- Clamps a round switch board in the tail cap of a small laser, and is the conductor from the board's rim to the cap (30 mA).
- Datum: the board's inner face.
- Board: 19 mm across, resting at its rim on a ledge in the cap; a bare contact ring faces this part.
- Cap: aluminium 6061-T6, black anodised. Its thread: M20 × 0.75, from 0.4 mm behind the datum onward.
- Cell spring: 6 mm outside, soldered to the board's centre. It is on the other side of the switch, so touching it would leave the laser always on.
- The barrel's end comes to 3.9 mm from the datum.
- Fitted from the open end, deep in the cap, and removable.
- 20,000 a year, indoors.

Brass C360 conducts well without plating and turns quickly from bar, so the thread itself makes the contact with the cap. Anodising insulates, so the cap's thread must be bare: masked in the bath, or cut afterwards. Otherwise the laser may not light.

The ring is 3.5 mm thick, 0.4 mm short of the barrel's end. Chamfers of 0.5 mm at both ends ease the start and leave 2.5 mm of full thread, just over three turns. Its flat face reaches from the 11 mm bore to 19 mm across, so it covers the board's rim where the ledge supports it.

The 11 mm bore leaves 2.5 mm all round the cell spring. That gap keeps the switch from being bridged if the spring bows.

It sits too deep for fingers, so two 2 mm holes, 15 mm apart, take a pin spanner. They lie midway between bore and thread, with about 1 mm of metal on each side. They go right through, so either face can go in first.

The model, in CadQuery:

```python
"""Retaining ring."""

import cadquery as cq

TAIL_THREAD = (20, 0.75)
RETAINER_T, RETAINER_BORE, TOOL_HOLE, TOOL_SPAN = 3.5, 11, 2, 15


def turned(outline):
    """A solid of revolution about z, from (diameter, z) corners."""
    return (
        cq.Workplane("XZ")
        .polyline([(d / 2, z) for d, z in outline])
        .close()
        .revolve(360, (0, 0), (0, 1))
    )


RETAINER_OUT = [(TAIL_THREAD[0] - 1, 0), (TAIL_THREAD[0], 0.5), (TAIL_THREAD[0], RETAINER_T - 0.5), (TAIL_THREAD[0] - 1, RETAINER_T)]

tool_holes = (
    cq.Workplane("XY")
    .pushPoints([(-TOOL_SPAN / 2, 0), (TOOL_SPAN / 2, 0)])
    .circle(TOOL_HOLE / 2)
    .extrude(RETAINER_T)
)

ring = turned(RETAINER_OUT + [(RETAINER_BORE, RETAINER_T), (RETAINER_BORE, 0)]).cut(tool_holes)

result = ring
```
